Clutch cables stretch, and the rider takes up the slack at the lever by hand. This piece carries the end of the cable housing and screws in and out of the lever's bracket.

- Bracket: an arm 19.5 mm thick, tapped M8 × 1.25 right through. A 3 mm slit along the thread, open on the side away from the lever's pivot, lets the wire in. The lever works just behind it, so nothing may stick out there.
- A lock ring 4.5 mm thick shares the thread, outside the arm. It has a 3 mm slit too.
- Travel of at least 10 mm with 6 mm of thread still in the arm.
- Housing ferrule 8 mm across, pushing toward the arm with 300 N.
- Inner wire up to 2 mm, with nipples fixed at both ends, so it must enter from the side. On the lever's side it slants up to 20° off the axis.
- Wet, muddy surroundings; 100,000 a year, cheaply made.

Thread length is settled from both ends. At 23 mm, with the ring against the head, the tip stops 1 mm inside the arm. Unscrewed until 6 mm remains, it has travelled 12.5 mm.

The barrel is 10.6 mm across, with ribs for the fingers. An 8.3 mm bore, 8 mm deep, takes the ferrule and leaves 0.85 mm of wall under the ribs' grooves. The wire runs on through a 3.2 mm hole that ends in a bell mouth of 8 mm radius through 25°, so the slanting wire bends over a curve and not an edge. A 3 mm slit down one side lets the wire in, once it is lined up with those in the ring and the arm. The wire slants toward the lever's pivot, and a slit turned that way would let it drop off the curve and rub on edges. Left in line with the arm's slit, it would let a slack wire slip out again. So the adjuster is locked with its slit about a quarter turn from the arm's, either way: the wire still bends on the curve, and the arm closes the slit.

A relief of 6.3 mm under the head lets the ring run right up to it. Even there, with the slit taken out, 300 N on 18 mm² is only 17 MPa.

So soft C10C steel is enough: cold headed, rolled, drilled, slit last and zinc plated.

The part in FreeCAD (millimetres):

```python
"""Adjuster."""

from math import cos, radians, sin
import FreeCAD as App
import Part
from FreeCAD import Vector

SLIT = 3  # passes an inner wire of up to 2 mm
M8, M8_PITCH = 8, 1.25
THREAD_L, M8_NECK = 23, 6.3  # the neck lets the lock ring run up to the barrel
BARREL_D, BARREL_L, BARREL_RIBS = 10.6, 10.5, 20
FERRULE_D = 8.3  # for an 8 mm housing ferrule
FERRULE_L, WIRE_D = 8, 3.2
BELL_R, BELL_ANGLE = 8, 25  # the bore's bell mouth, on which the wire bends at full pull
BELL_L, BELL_D = BELL_R * sin(radians(BELL_ANGLE)), WIRE_D + 2 * BELL_R * (1 - cos(radians(BELL_ANGLE)))
KNURL, CHAMFER = 0.3, 0.6

ORIGIN, Z = Vector(0, 0, 0), Vector(0, 0, 1)


def knurled_barrel(diameter, ribs, length):
    """A chamfered cylinder with a straight knurl, from z = 0 up."""
    barrel = Part.makeCylinder(diameter / 2, length)
    barrel = barrel.makeChamfer(CHAMFER, [e for e in barrel.Edges if isinstance(e.Curve, Part.Circle)])
    r = diameter / 2
    profile = Part.makePolygon([
        Vector(r - KNURL, 0, 0),
        Vector(r + KNURL, -2 * KNURL, 0),
        Vector(r + KNURL, 2 * KNURL, 0),
        Vector(r - KNURL, 0, 0),
    ])
    notch = Part.Face(profile).extrude(Vector(0, 0, length))
    notches = [notch.rotated(ORIGIN, Z, (180 + 360 * i) / ribs) for i in range(ribs)]
    return barrel.cut(notches)


points = [(0, 0), (0, -THREAD_L), (M8 / 2 - CHAMFER, -THREAD_L), (M8 / 2, CHAMFER - THREAD_L), (M8 / 2, -M8_PITCH),
          (M8_NECK / 2, -M8_PITCH), (M8_NECK / 2, 0), (0, 0)]
thread = Part.Face(Part.makePolygon([Vector(x, 0, z) for x, z in points])).revolve(ORIGIN, Z, 360)

# wire bore with its bell mouth
half = radians(BELL_ANGLE / 2)
bell_start = Vector(WIRE_D / 2, 0, BELL_L - THREAD_L)
bell_middle = Vector(WIRE_D / 2 + BELL_R * (1 - cos(half)), 0, BELL_L - THREAD_L - BELL_R * sin(half))
bell_end = Vector(BELL_D / 2, 0, -THREAD_L)
sides = Part.makePolygon([
    bell_end,
    Vector(0, 0, -THREAD_L),
    Vector(0, 0, BARREL_L),
    Vector(WIRE_D / 2, 0, BARREL_L),
    bell_start,
])
arc = Part.Arc(bell_start, bell_middle, bell_end).toShape()
bore = Part.Face(Part.Wire(sides.Edges + [arc])).revolve(ORIGIN, Z, 360)

ferrule = Part.makeCylinder(FERRULE_D / 2, FERRULE_L, Vector(0, 0, BARREL_L - FERRULE_L))

slit = Part.makeBox(BARREL_D, SLIT, 2 * THREAD_L, Vector(0, -SLIT / 2, -THREAD_L))

result = (
    knurled_barrel(BARREL_D, BARREL_RIBS, BARREL_L)
    .fuse(thread)
    .cut(bore)
    .cut(ferrule)
    .cut(slit)
    .removeSplitter()
)
Part.show(result)
```
